Fogging robot, 1,000 a year: design the open tank for 16 litres of disinfectant. Datum: middle of the fogger's seam, y forward.

It stands on a basin at z = 1.5, over a pool opening of 244 x 172 (R15) about (0, -6). A 3 mm foam seal surrounds this, 7 mm outside, in a channel with walls up to z = 5.5.

Mist rises from the pool, whose level is z = -30. It needs 100 mm of height over 60 x 110, then a way up through the tank to a 64 mm spigot, from z = 190 to 234, with an O-ring shoulder below. A 45 mm air pipe ending at (-84, -6, 25) needs a roof.

An M16 valve sits at (82, 54); its stem ends at z = -15.5 and must clear a table. A sight tube has M8 studs in front, at z = 21 and 171.

A cover is welded on at z = 204. Four screws at (±148, -144 and 154) carry the tank. Room: x ±172, y -157 to 172.

Disinfectant, inner passages and a welded cover point to moulded PP, 3 mm thick with 0.7 degrees of draft.

The inside is 300 x 310 mm at the rim and 196 deep. Less dome, chimney and roof, that leaves about 16 litres. The dome, 84 x 136 mm, ends at z = 72, 102 above the pool. Dome and chimney are one with the floor, so the mist's way through the liquid has no joint. A cup in the floor roofs the air pipe.

Under the floor, one rib stands on the basin and another presses the foam to 2 mm. A skirt enters the pool. It ends at z = -17, so on a table the valve's stem stays 1.5 mm clear.

At the rim, a bead gives the melt for the hot-plate weld, and a curtain outside it traps the flash. A ledge below serves the welder as a grip, and its corners take the four screws. The sprue sits where the valve's hole is drilled.

The part in CadQuery (millimetres):

```python
"""Tank."""

import math
import cadquery as cq

SIDES = (-1, 1)
LEFT = (-1, 0, 0)
CLEAR = {3: 3.4, 4: 4.5, 5: 5.5, 6: 6.6, 8: 8.4}  # clearance holes


def corners(x, y, about=(0, 0)):
    return [(about[0] + s * x, about[1] + t * y) for s in SIDES for t in SIDES]


def tan(angle):
    return math.tan(math.radians(angle))


WALL, DRAFT = 3, 0.7  # the sides lean by the draft
SEAM_Z1 = 1.5
SIGHT_Z = 96
PIPE_Y = -6
PIPE_Z0 = 237
TANK, TANK_Y, TANK_R, TANK_Z0, TANK_Z1, TANK_FOOT_Z = (306, 316), 5, 45, 5.5, 204, -17
TANK_EARS = corners(148, 149, (0, TANK_Y))
BEAD_H, MELT, TRAP, CURTAIN_T = 4, 0.75, 3, 1.4
CURTAIN_H = BEAD_H - MELT - 0.5
TUBE_HALF = 75
SIGHT_THREAD = 8
SPIGOT_D = 64
CHIMNEY_Z = PIPE_Z0 - WALL
SHOULDER_Z = 190
RING_GAP = 2
CHIMNEY_D = SPIGOT_D + 2 * RING_GAP - 0.6
POOL = (244, 172)
POOL_R = 15
DOME, DOME_R, DOME_Z = (84, 136), 20, 72  # every disc has 100 of room for its fountain
GASKET_OUT = 7
GASKET_GAP = 2
RISER_AT = (-84, PIPE_Y)
COWL_D = 60
COWL_Z = 45
VALVE_AT = (82, 54)
VALVE_THREAD = 16


def at_z(z):
    return cq.Plane(origin=(0, 0, z))


def peg(d, z0, z1, spot, draft):
    """An upright round, d across at z0, that narrows toward z1 by the draft."""
    height = abs(z1 - z0)
    way = 1 if z1 > z0 else -1
    return cq.Solid.makeCone(
        d / 2, d / 2 - height * tan(draft), height, cq.Vector(*spot, z0), cq.Vector(0, 0, way)
    )


def holes(plane, spots, d, depth=10):
    """Holes that reach so deep to both sides of a plane."""
    return cq.Workplane(plane).pushPoints(spots).circle(d / 2).extrude(depth, both=True)


def edges_at(piece, z):
    return piece.edges(cq.selectors.BoxSelector((-200, -200, z - 0.01), (200, 200, z + 0.01)))


def tapered(size, r, z0, z1, draft, y=0, inset=0):
    """A rounded box that has its size, less the inset, at z0 and narrows toward z1."""
    sections = []
    for z, less in ((z0, inset), (z1, inset + abs(z1 - z0) * tan(draft))):
        sketch = cq.Sketch().rect(size[0] - 2 * less, size[1] - 2 * less).vertices().fillet(r - less)
        sections.append(sketch.moved(cq.Location(cq.Vector(0, y, z))))
    return cq.Workplane("XY").placeSketch(*sections).loft(ruled=True)


TUBE_PLANE = cq.Plane(
    origin=(0, TANK_Y + TANK[1] / 2 - (TANK_Z1 - SIGHT_Z) * tan(DRAFT), SIGHT_Z),
    xDir=LEFT,
    normal=(0, 1, -tan(DRAFT)),
)
TUBE_ENDS = [(0, s * TUBE_HALF) for s in SIDES]


def rib(size, r, y, inset, t, z0, z1, draft=1):
    """An endless rib whose outside lies that far inside a rounded outline; it is t thick at its root, z0."""
    outside = tapered(size, r, z0, z1, draft, y, inset)
    return outside.cut(tapered(size, r, z0, z1, -draft, y, inset + t))


TANK_FLOOR = TANK_Z0 + WALL


def weld_bead(root, way):
    """The curtain and the bead, up (1) or down (-1) from a level."""
    curtain = rib(TANK, TANK_R, TANK_Y, -TRAP, CURTAIN_T, root, root + way * CURTAIN_H)
    return curtain.union(rib(TANK, TANK_R, TANK_Y, 0, WALL, root, root + way * BEAD_H))


drilled = True

chimney, foot = (0, PIPE_Y), (TANK_Z1 - TANK_Z0) * tan(DRAFT) + 4
piece = (
    tapered(TANK, TANK_R, TANK_Z1, TANK_Z0, DRAFT, TANK_Y)
    .union(tapered(TANK, 5, TANK_Z1, TANK_Z1 - WALL, 1, TANK_Y, -TRAP - 0.5))  # the ledge, by which the welder holds it; its corners are the ears
    .cut(holes(at_z(TANK_Z1), TANK_EARS, CLEAR[3]))
    .cut(tapered(TANK, TANK_R, TANK_Z1, TANK_FLOOR, DRAFT, TANK_Y, WALL))
)
piece = edges_at(piece, TANK_Z0).fillet(1 + WALL / 2)
piece = edges_at(piece, TANK_FLOOR).fillet(WALL / 2)
piece = (
    piece.union(weld_bead(TANK_Z1, 1))
    .union(rib(TANK, TANK_R, TANK_Y, foot, 2.2, TANK_Z0, SEAM_Z1))  # stands on the basin
    .union(rib(POOL, POOL_R, PIPE_Y, -GASKET_OUT - 1.1, 2.2, TANK_Z0, SEAM_Z1 + GASKET_GAP))  # presses the gasket
    .union(rib(POOL, POOL_R, PIPE_Y, 1, 2.2, TANK_Z0, TANK_FOOT_Z))  # the skirt: it enters the pool, and on a table the tank stands on it, with its valve clear
    .union(tapered(DOME, DOME_R, TANK_Z0, DOME_Z + WALL, DRAFT, PIPE_Y, -WALL))
    .union(peg(CHIMNEY_D, SHOULDER_Z, DOME_Z + WALL, chimney, -DRAFT))
    .union(peg(SPIGOT_D, SHOULDER_Z, CHIMNEY_Z, chimney, DRAFT))
    .cut(tapered(DOME, DOME_R, TANK_Z0, DOME_Z, DRAFT, PIPE_Y))
    .cut(peg(CHIMNEY_D - 2 * WALL, SHOULDER_Z - 2, DOME_Z, chimney, -DRAFT))
    .cut(peg(SPIGOT_D - 2 * WALL, SHOULDER_Z - 2, CHIMNEY_Z, chimney, DRAFT))
    .union(peg(COWL_D + 2 * WALL, TANK_Z0, COWL_Z + WALL, RISER_AT, DRAFT))  # turns the air down on the liquid
    .cut(peg(COWL_D, TANK_Z0, COWL_Z, RISER_AT, DRAFT))
)
if drilled:
    piece = piece.cut(holes(at_z(TANK_Z0), [VALVE_AT], VALVE_THREAD + 0.3))
    piece = piece.cut(holes(TUBE_PLANE, TUBE_ENDS, CLEAR[SIGHT_THREAD], 2 * WALL))

result = piece
```
